Above a milling spindle, the end of its drawbar turns at up to 502 rpm and needs a cover that keeps hands off and dry metal chips out, and that is taken off at every tool change. The cover screws into an M56x1 thread, 6 mm deep, in a flat seat; from that seat and the spindle's axis, the bar is 27 mm thick and reaches 20 mm up, a turning sleeve ends 7 mm below, and the edge of the motor's flange passes 32 mm from the axis at a height of 64 mm. It carries no load, and 60 are made a year.

A plain closed cup does this job. It is hollowed and threaded from C45 bar, turned round to finish the outside, and blackened.

The outside is 60 mm across. That gives a 2 mm shoulder round the M56 thread to sit on, and lets the cap lift straight up past the motor's flange with 2 mm to spare. It stands 38 mm high, which leaves a plain cylinder to grip.

The neck is 6 mm long, so it stays 1 mm above the turning sleeve. Its last 2 mm under the shoulder are relieved to 54.4 mm, so the thread runs out and the shoulder comes down on its seat.

Inside, the room is 48 mm wide and ends 34 mm above the seat. The bar turns with 10.5 mm free all round and 14 mm over its end. The wall is 6 mm thick at the side, 4 mm on top and 3.2 mm at the relief.

CAD program (CadQuery, mm):

```python
"""Drawbar cap."""

import cadquery as cq

RELIEF = {1: (1.6, 2), 1.5: (2.3, 3), 1.75: (2.6, 3), 2: (3, 4), 2.5: (3.6, 6), 3: (4.4, 6)}  # at a thread's end, by pitch: off the diameter, width
DRAWBAR_CAP_D, DRAWBAR_CAP_HEIGHT = 60, 38
DRAWBAR_CAP_THREAD = 56
DRAWBAR_CAP_PITCH = 1
DRAWBAR_CAP_NECK = 6
DRAWBAR_CAP_ROOM = 48, DRAWBAR_CAP_HEIGHT - 4

depth, width = RELIEF[DRAWBAR_CAP_PITCH]
edge = 0.7
room_d, room_end = DRAWBAR_CAP_ROOM

cap = (
    cq.Workplane("XY")
    .circle(DRAWBAR_CAP_D / 2)
    .extrude(DRAWBAR_CAP_HEIGHT)
    .edges("%CIRCLE")
    .chamfer(edge)
    # thread relief, then the threaded neck
    .faces("<Z")
    .workplane()
    .circle((DRAWBAR_CAP_THREAD - depth) / 2)
    .extrude(width)
    .faces("<Z")
    .workplane()
    .circle(DRAWBAR_CAP_THREAD / 2)
    .extrude(DRAWBAR_CAP_NECK - width)
    # room inside, open at the neck
    .faces("<Z")
    .workplane()
    .hole(room_d, DRAWBAR_CAP_NECK + room_end)
    .faces("<Z")
    .edges()
    .chamfer(edge)
)

result = cap
```
